The tail of a toy dinosaur swings freely in three sections. This is the right half of the first, between body and second section.

Datum: front hinge axis, upright; x rearward along the tail, z up; mm.
- Body: two upright bores, 4.3 across, open at z -17.35 and 8.35; between them a window for a neck up to 5.4 wide. The body's end lies 6 behind the axis at the seam, and 0.03 less for each mm to the side; it must stop the swing at 15° each way.
- Second section: hinge axis at x 55. Its lips reach over and under this part and have bores 5.3 across, from z -2.2 down and from z 11.8 up. It swings 15° each way, and stops against this part's rear end at x 60.
- Left half: screw boss 4.6 across with a 1 mm spigot at x 45, z 3.7; locating peg, 2.2 across, at x 21, z 1.5.
- Load: 70 N at the tail's tip, pulling along the last section with the tail fully swung, gives 2.7 N·m about the front hinge for ten seconds.
- 60,000 a year.

Both hinges are upright, and the seam runs through their axes. Each half then carries half of every peg, and a mould that opens sideways forms them without slides. The material is ABS, with 1.8 mm walls.

In front, a web 25 mm high and 5.4 wide over both halves passes through the body's window. It ends in 4 mm pegs, 1.9 mm long. The height spreads the pegs, so lifting the toy by its tail loads them little.

The 2.7 N·m goes into a flat shoulder that meets the body's end at 15°. It reaches 16 mm from the middle, and at full swing its edge bears 17.9 mm from the axis, so the stop force is at least 150 N there; a stop closer in would take more. Three inner ribs, 1.4 mm thick, and a 0.8 mm cove stiffen the shell behind it. The shoulder's upper and lower faces run 13 mm along the mould's opening and would scuff without draft, so each has 0.7°; the shoulder is 12 mm high at the seam and 11.6 mm at its edge.

At the rear, two round seats 8 mm across and 3.2 mm thick, with the cavity between them, carry 5 mm pegs, 2.6 mm long, and flats above and below make room for the lips. The screw enters from this side through a tube; a socket takes the other half's locating peg.

CAD program (FreeCAD, mm):

```python
"""Tail root right."""

import math
import FreeCAD as App
import Part
from FreeCAD import Vector

WALL = 2  # the body's shells; the tail's are 0.2 thinner
DRAFT, PIN_DRAFT = 1.5, 0.7  # degrees: outer walls; bosses, ribs and cores
THIN = 1.6  # inner mouldings
FAR = 70  # beyond every shell
CLEAR_D = 2.4
BOSS_D, WELL_D, TUBE_D = 4.6, 4.8, 7.8
SPIGOT, SEAT_W = 1, 3.5
PEG_D, PEG_L, PEG_BOSS_D = 2.2, 3, 4.3
RUMP = [(74, 63, 69, 97.5, 22.5, 2.4, 0), (87, 64, 85, 100, 23, 2.4, 0), (100, 67, 100, 101.5, 21, 2.3, -0.03)]
WALL_COVE = 0.8
TAIL_SWING = 15
TAIL_LINKS, TIP_X = (55, 43), 6.2
TAIL = [[(7.5, -19, 6.5, 13.5, 19.5, 2.3, 0.28), (27, -12, 27, 13.5, 16, 2.3, 0.1), (46, -6, 46, 13, 12.3, 2.2, 0), (54, -3.7, 54, 11.3, 9.8, 2.2, 0), (59, -1.6, 59, 9.2, 7.2, 2.2, -0.05)],
        [(-6, -6.8, -6, 16.4, 14.5, 2.4, 0), (20, -2.5, 20, 16.3, 11.5, 2.4, 0), (38, 0.5, 38, 15.7, 9, 2.3, 0), (47, 2, 47, 14.7, 7.3, 2.2, -0.05)],
        [(TIP_X, 1.5, TIP_X, 16.5, 7, 2.2, 0), (26, 3.7, 26, 15.8, 5.5, 2.1, 0.1), (52, 5, 52, 12.3, 3.6, 2, 0), (79, 3.5, 79, 7.5, 2, 2, 0)]]
TAIL_FINS = [[(13, 12, 1), (28, 20.5, 2), (34, 19, 2), (34, 12, 1)], [(17, 14.2, 1), (34, 22, 1), (37, 14.2, 1)], [(21, 13.5, 1), (33, 17.5, 1), (37, 12.5, 1)]]
TAIL_JOINTS = [(-4.5, 12.5, 6, 2.7), (4.8, 6.8, 5, 3.5), (8.4, 3.5, 5, 3)]  # the knuckle's middle and half its height; where the shell before it ends; half its web
TAIL_SHOULDER = (16, 6)  # the root's stop: w, half the height at the seam
TAIL_PEG_D = 4
TAIL_PEG_L = 1.9
TAIL_KNUCKLE = 0.5
LIP = [(-5.2, 0), (-5, 1.6), (-3.9, 3.7), (-2, 5.2), (9, 12.5)]  # in plan: x, w
LIP_PEG_D, LIP_PEG_L, LIP_SEAT = 5, 2.6, 3.2  # and the wall under each peg
TAIL_SCREWS, TAIL_PEG = [[(45, 3.7)], [(15, 6.5), (33, 7.2)]], (21, 1.5)
TAIL_RIBS = (-6.5, 1.5, 6.5)  # behind the root's web
SIDE = App.Placement(Vector(0, 0, 0), App.Rotation(Vector(1, 0, 0), 90))  # u along x, v along z, height toward the left
PLAN = App.Placement()


def slope(degrees):
    return math.tan(math.radians(degrees))


def curve(loop, closed=False):
    """A smooth line inside a polygon of (point, r): r rounds that corner tightly, 0 as widely as it can."""
    poles = []
    for k, (p, r) in enumerate(loop):
        legs = [loop[k - 1][0] - p, loop[(k + 1) % len(loop)][0] - p]
        before, after = [p + leg * min(2 * r / leg.Length, 0.45) for leg in legs]
        poles += [before, p, after] if r else [p]
    if closed:
        middle = (poles[0] + poles[-1]) * 0.5
        poles = [middle, *poles, middle]
    spline = Part.BSplineCurve()
    knots = [float(k) for k in range(len(poles) - 1)]
    spline.buildFromPolesMultsKnots(poles, [3] + [1] * (len(knots) - 2) + [3], knots, False, 2)
    return spline.toShape()


def facing(loop):
    return sum(((a[0] - loop[0][0]).cross(b[0] - loop[0][0]) for a, b in zip(loop, loop[1:])), Vector()).normalize()


def inward(loop, closed):
    """For each corner of a flat polygon, the move that takes its sides in by 1."""
    normal, points = facing(loop), [p for p, _ in loop]
    sides = [normal.cross((b - a).normalize()) for a, b in zip(points, points[1:] + points[:1])]
    moves = [(a + b) * (1 / max(1 + a.dot(b), 0.05)) for a, b in zip(sides[-1:] + sides, sides)]
    if not closed:
        chord = (points[-1] - points[0]).normalize()
        moves[0], moves[-1] = chord * (1 / chord.dot(sides[0])), chord * (1 / chord.dot(sides[-2]))
    return moves


def ring(outline, height, inset=0.0, at=SIDE):
    """An outline of (u, v) or (u, v, r) at that height, drawn in by inset."""
    loop = [(at.multVec(Vector(p[0], p[1], height)), p[2] if len(p) > 2 else 0) for p in outline]
    return [(p + move * inset, r) for (p, r), move in zip(loop, inward(loop, True))]


def outward(shape):
    """The solid inside a closed skin, with every face turned outward."""
    faces = shape.Faces
    if shape.Volume < 0:
        for face in faces:
            face.reverse()
    solid = Part.Solid(Part.Shell(faces))
    if solid.Volume < 0:
        solid.reverse()
    return solid


def sewn(faces):
    skin = Part.makeCompound(faces)
    skin.sewShape(1e-5)
    return outward(skin.Shells[0])


def sheet(edges):
    return Part.makeLoft([Part.Wire([e]) for e in edges], False, len(edges) == 2, False, 8).Faces[0]


def stack(*bands):
    """A solid through closed loops: smooth within a band, creased between bands, flat at both ends."""
    bands = [[curve(loop, True) for loop in band] for band in bands]
    return sewn([*map(sheet, bands), Part.Face(Part.Wire([bands[0][0]])), Part.Face(Part.Wire([bands[-1][-1]]))])


def slab(outline, base, top, edge, draft=DRAFT):
    """An outline raised from base to top, with draft and a rounded edge."""
    def level(down, more):
        return ring(outline, top - down, (top - base - down) * slope(draft) + more)

    side = [ring(outline, base), level(edge, 0)]
    return stack(side, [side[1], level(0.3 * edge, 0.3 * edge), level(0, edge)])


def through(rows):
    """A row as a function of 0 to 1, on curves that pass through the given rows and never overshoot them."""
    steps = [math.dist(a, b) for a, b in zip(rows, rows[1:])]
    rates = [[(v - u) / h for u, v in zip(a, b)] for a, b, h in zip(rows, rows[1:], steps)]
    slopes = [rates[0], *([2 * p * q / (p + q) if p * q > 0 else 0 for p, q in zip(a, b)] for a, b in zip(rates, rates[1:])), rates[-1]]
    starts = [sum(steps[:k]) for k in range(len(steps) + 1)]

    def row(share):
        k = sum(start <= share * starts[-1] for start in starts[1:-1])
        t, h = (share * starts[-1] - starts[k]) / steps[k], steps[k]
        return [(1 + 2 * t) * (1 - t) ** 2 * a + t * (1 - t) ** 2 * h * p + t * t * (3 - 2 * t) * b + t * t * (t - 1) * h * q
                for a, b, p, q in zip(rows[k], rows[k + 1], slopes[k], slopes[k + 1])]
    return row


def stations(count, first=0.0, last=1.0):
    """Where a loft takes its sections: evenly, and closer at both ends, which keeps them from rippling."""
    fine = [0, 0.25, 0.5]
    return [first + (last - first) * s / count for s in (*fine, *range(1, count), *(count - s for s in fine[::-1]))]


def hull(rows, section, wall=0.0, radius=1, count=20):
    """A body lofted through arches, section(*row), and shut across their feet. wall moves its skin in.
    radius: the last end's edge; the first end is sharp."""
    row, tiny = through(rows), 0.002

    def cut_at(share):
        loop, a, b = (section(*row(share + d)) for d in (0, -tiny, tiny))
        normal = facing(loop)
        rises = [abs((q[0] - p[0]).dot(normal)) for p, q in zip(a, b)]
        runs = [(q[0] - p[0]) * (1 / rise) for p, q, rise in zip(a, b, rises)]
        moved = [(p + move * (wall * math.hypot(1, 1.8 * math.tanh(run.dot(Vector(move).normalize()) / 1.8))), r)
                 for (p, r), move, run in zip(loop, inward(loop, False), runs)]
        return moved, runs, sum(rises) / len(rises) / (2 * tiny)

    edge = max(radius - wall, 0.4)
    span = wall / cut_at(0)[2], 1 + (radius - wall - edge) / cut_at(1)[2]
    last, runs, _ = cut_at(span[1])
    ahead = [[(p + run * (edge * f), r) for (p, r), run in zip(last, runs)] for f in (0.7, 1)]
    nose = [[(p + ((loop[0][0] + loop[-1][0]) * 0.5 - p).normalize() * (edge * f), r) for p, r in loop] for loop, f in zip(ahead, (0.3, 1))]
    bands = [[cut_at(share)[0] for share in stations(count, *span)], [last, *nose]]
    skins = [sheet([curve(loop) for loop in band]) for band in bands]

    def rail(skin, band, side):
        feet = band[0][side][0], band[-1][side][0]
        return min(skin.Edges, key=lambda e: sum(min(v.Point.distanceToPoint(foot) for v in e.Vertexes) for foot in feet))

    belly, back = ([rail(skin, band, side) for skin, band in zip(skins, bands)] for side in (0, -1))
    mouths = [bands[0][0], bands[-1][-1]]
    chords = [Part.makeLine(loop[0][0], loop[-1][0]) for loop in mouths]
    floor = Part.Face(Part.Wire([chords[0], *belly, chords[1], *back[::-1]]))  # flat, on the seam
    return sewn([*skins, floor, *(Part.Face(Part.Wire([curve(loop), chord])) for loop, chord in zip(mouths, chords))])


def oval(x0, z0, x1, z1, w, full, sweep=0.0):
    """Half an oval from the belly (x0, z0) round the left side to the back (x1, z1). full: 2 an ellipse, more is squarer. sweep: how far its plane leans along x with w."""
    middle, half = Vector(x0 + x1, 0, z0 + z1) * 0.5, Vector(x1 - x0, 0, z1 - z0) * 0.5
    first, second = (f ** (2 / full) for f in (slope(15), math.sqrt(3) - 1))
    lean = w * first * slope(2 * DRAFT) / half.Length
    quarter = [(1, 0), (1 - lean, first), (second, second), (first, 1)]
    return [(middle + half * t + Vector(sweep, -1, 0) * (w * s), 0) for t, s in [*((-t, s) for t, s in quarter), *quarter[::-1]]]


def turned(profile, at=SIDE, centre=(0, 0)):
    """A round body from (radius, height) points, standing on that plane."""
    points = [at.multVec(Vector(centre[0], centre[1] + r, h)) for r, h in profile]
    face = Part.Face(Part.makePolygon(points + points[:1]))
    return face.revolve(at.multVec(Vector(centre[0], centre[1], 0)), at.Rotation.multVec(Vector(0, 0, 1)), 360)


def post(centre, d, base, top, draft=PIN_DRAFT, at=SIDE):
    """A round post or pin, d across at base; it grows toward top by the draft (below 0: it shrinks)."""
    return turned([(0, base), (d / 2, base), (d / 2 + abs(top - base) * slope(draft), top), (0, top)], at, centre)


def block(outline, base, top, draft=PIN_DRAFT, at=SIDE):
    """A sharp-cornered outline at base; it grows toward top by the draft (below 0: it shrinks)."""
    loops = [[p for p, _ in ring(outline, h, -abs(h - base) * slope(draft), at)] for h in (base, top)]
    sides = [[loops[0][k - 1], loops[0][k], loops[1][k], loops[1][k - 1]] for k in range(len(outline))]
    return sewn([Part.Face(Part.makePolygon(points + points[:1])) for points in (*loops, *sides)])


def upright(outline, base, top, draft=PIN_DRAFT):
    return block(outline, base, top, draft, PLAN)


def box(u0, u1, v0, v1):
    return [(u0, v0), (u1, v0), (u1, v1), (u0, v1)]


def well(at, face, seat, far, d=WELL_D, plane=SIDE):
    """A well from seat out to far, and the screw's hole through its floor to face."""
    way = math.copysign(1, far - seat)
    return turned([(0, face - way * 2), (CLEAR_D / 2, face - way * 2), (CLEAR_D / 2, seat), (d / 2, seat), (d / 2 + abs(far - seat) * slope(PIN_DRAFT), far), (0, far)], plane, at)


def closing(screws, pegs=()):
    """What joins the right half shell to the left: what stands in the room, and the holes.
    The screws go in through wells of the right half. A peg is (x, z, gap); a tab of another piece hangs on it in the gap."""
    inside, holes = [], []
    for at in screws:
        inside += [post(at, TUBE_D, 0, FAR)]
        holes += [post(at, BOSS_D + 0.25, -1, SPIGOT, -3), well(at, SPIGOT, SEAT_W, FAR)]
    for *at, gap in pegs:
        inside += [post(at, PEG_BOSS_D, gap / 2, FAR, 0.55)]
        holes += [post(at, PEG_D + 0.1, -1, gap / 2 + PEG_L + 1, 0)]
    return inside, holes


def knuckle(k, x=0.0, d=TAIL_PEG_D, length=TAIL_PEG_L):
    """Half of an upright barrel with a peg at each end."""
    middle, half, _, web = TAIL_JOINTS[k]
    r, tip = d / 2, half + length
    profile = [(0, tip), (r - 0.3, tip), (r, tip - 0.3), (r, half), (web + TAIL_KNUCKLE, half)]
    whole = turned([(u, middle + h) for u, h in (*profile, *((u, -h) for u, h in profile[::-1]))], PLAN, (x, 0))
    return whole.common(block(box(x - 9, x + 9, -20, 20), 0, 9, 0))


def tail_tongue(k, reach):
    """Half of the knuckle, on a web that reaches back to its section."""
    middle, half, _, web = TAIL_JOINTS[k]
    return knuckle(k).fuse(block(box(0, reach, middle - half, middle + half), 0, web, 0)).removeSplitter()


def stop_face(k, sweep, w):
    """x, y of the face that lies flat on the end of the shell before it at the end of the swing."""
    lean = math.radians(TAIL_SWING) + math.atan(sweep)
    return (TAIL_JOINTS[k][2] + 0.04) / math.cos(lean) + w * math.tan(lean), -w


def tail_root_half():
    room = hull(TAIL[0], oval, WALL - 0.2)
    front = min(room.Faces, key=lambda f: f.CenterOfMass.x)
    room = outward(room.makeFillet(WALL_COVE, [e for e in front.Edges if isinstance(e.Curve, Part.BSplineCurve)]))
    inside, holes = closing(TAIL_SCREWS[0], [(*TAIL_PEG, 0)])
    inside += [block(box(0, TAIL_PEG[0] - 1.6, z - 0.7, z + 0.7), 0, 30, 0.6) for z in TAIL_RIBS]
    pad = [stop_face(0, RUMP[-1][-1], w) for w in (0, TAIL_SHOULDER[0])]
    flanks = block(box(0, 20, *(TAIL_JOINTS[0][0] + way * TAIL_SHOULDER[1] for way in (-1, 1))), 0, 20, -PIN_DRAFT)  # the shoulder's upper and lower faces, with draft
    shoulder = upright([*pad, (pad[1][0] + 3, pad[1][1]), (pad[1][0] + 3, 0)], -20, 20, 0).common(flanks)
    (middle, half, *_), step = TAIL_JOINTS[1], TAIL_LINKS[0] + LIP[0][0] - 0.6

    def beside(x, near, draft):
        return [block(box(x, 70, *sorted((middle + way * near, middle + way * 20))), -1, 30, draft) for way in (-1, 1)]

    root = hull(TAIL[0], oval).fuse([slab(TAIL_FINS[0], 0, 2.2, 1.5), tail_tongue(0, 10), shoulder]).removeSplitter()
    root = root.cut(beside(step, half - 0.1, 1)).removeSplitter()  # flats for the next section's lips
    root = root.fuse(knuckle(1, TAIL_LINKS[0], LIP_PEG_D, LIP_PEG_L)).removeSplitter()
    root = root.cut(room.cut([*inside, *beside(step - THIN, half - LIP_SEAT, 0.6)])).removeSplitter()
    return root.cut(holes).removeSplitter()


shape = tail_root_half()

result = shape.mirror(Vector(0, 0, 0), Vector(0, 1, 0))
Part.show(result)
```
